A helicopter's fins stand beside the end of its tail boom. This piece passes their load into the boom.

- Datum: the boom's axis; stations are measured aft from the mast.
- Boom end: a cylinder 186 mm across with a 1 mm wall, from 3655 to 3770. Screw heads stand on it from 3745 aft. A thick ring lies inside it.
- Fin spar: a flat face 97 mm to the right of the axis. M6 screws pass at stations 3679 and 3708, at axis height and 66 mm above and below.
- The screws at axis height go on into the inner ring. The outer four end in aluminium lugs that are welded to this piece.
- Load: 300 N sideways, 65 N m about the boom, 100 N m nose up or down.
- Rain and vibration.
- 20 a year.

Screws alone would load a 1 mm wall at a few points. A closed band spreads the fins' load round the whole boom through a bond of about 40,000 mm² (π × 186 × 70), which 65 N m hardly stresses.

The bore is 186.2 mm, so 0.1 mm of paste fits all round. The outside is 194 mm, which brings the band's flank exactly to the spar's face at 97 mm. The 3.9 mm wall this leaves is thick enough to weld the lugs to.

It runs from station 3663 to 3733. That covers both rows of screws and stays clear of the screw heads behind.

I turn it from 6061, which welds well, where 7075 would crack. Welding lugs to one side can pull so thin a ring out of round by more than the 0.1 mm left for paste, so I leave 1 mm of metal in the bore and turn it to 186.2 mm once the lugs are on. Two 6.6 mm holes on the right let the middle screws through to the inner ring.

CAD program (build123d, mm):

```python
"""Fin band."""

import math
from types import SimpleNamespace as Sizes
from build123d import *

X, Y, Z = Vector(1, 0, 0), Vector(0, 1, 0), Vector(0, 0, 1)
UNDER_TOP = (Align.CENTER, Align.CENTER, Align.MAX)
CLEAR = {3: 3.4, 4: 4.5, 5: 5.5, 6: 6.6, 8: 9, 10: 11}
SHAFT_Z = 1425


def at(point, way=Z, x=None):
    """A place whose z points along way."""
    return Plane(Vector(point), x_dir=x, z_dir=way).location


def lifted(places, by, frame=Location()):
    return [frame * p * Pos(0, 0, by) for p in places]


def drill(places, d, depth, above=0):
    with Locations(*lifted(places, above)):
        Cylinder(d / 2, depth + above, align=UNDER_TOP, mode=Mode.SUBTRACT)


def outline(points, radius=0):
    with BuildSketch() as sketch:
        with BuildLine():
            FilletPolyline(*points, radius=radius, close=True) if radius else Polyline(*points, close=True)
        make_face()
    return sketch.sketch


def contour(start, outside, inside=0, edge=0.5):
    """The half section of a turned piece. A step is (diameter, to z) or a cone (diameter, diameter, to z); square outer corners are chamfered by edge."""
    end = outside[-1][-1]

    def side(steps, out):
        points, z = [], start
        for *d, to in steps:
            points += [p for p in ((d[0] / 2, z), (d[-1] / 2, to)) if not points or math.dist(p, points[-1]) > 1e-6]
            z = to
        whole, cut = [(points[0][0] - 9 * out, start), *points, (points[-1][0] - 9 * out, end)], []
        for a, (r, z), b in zip(whole, points, whole[2:]):
            if r and edge and a[1] == z and b[0] == r and out * (r - a[0]) > edge:
                cut += [(r - out * edge, z), (r, z + edge)]
            elif r and edge and b[1] == z and a[0] == r and out * (r - b[0]) > edge:
                cut += [(r, z - edge), (r - out * edge, z)]
            else:
                cut.append((r, z))
        return cut
    return Sizes(start=start, end=end, outside=side(outside, 1), inside=side(inside if isinstance(inside, list) else [(inside, end)], -1))


def spin(points, place=Location(), mode=Mode.ADD):
    revolve(place * Plane.XZ.location * outline(points), Axis.Z.located(place), mode=mode)


def turned(section, place=Location()):
    spin([*section.outside, *section.inside[::-1]], place)


def along_boom(y=0, z=SHAFT_Z):
    """A place on a lengthwise axis: its z points aft."""
    return at((0, y, z), Y, X)


BOOM = [(1352, 1375, 184), (1380, 1375, 184), (3655, SHAFT_Z, 93), (3770, SHAFT_Z, 93)]  # y, height of the centre, radius
FIN_BAND, BAND_SCREW_Y = contour(3663, [(194, 3733)], 2 * BOOM[-1][2] + 0.2), (3679, 3708)


def band_screws():
    return [at((-BOOM[-1][2], y, SHAFT_Z), -X) for y in BAND_SCREW_Y]


with BuildPart() as part:
    turned(FIN_BAND)
    drill(lifted(band_screws(), 0, along_boom().inverse()), CLEAR[6], 2, 6)

result = part.part
```
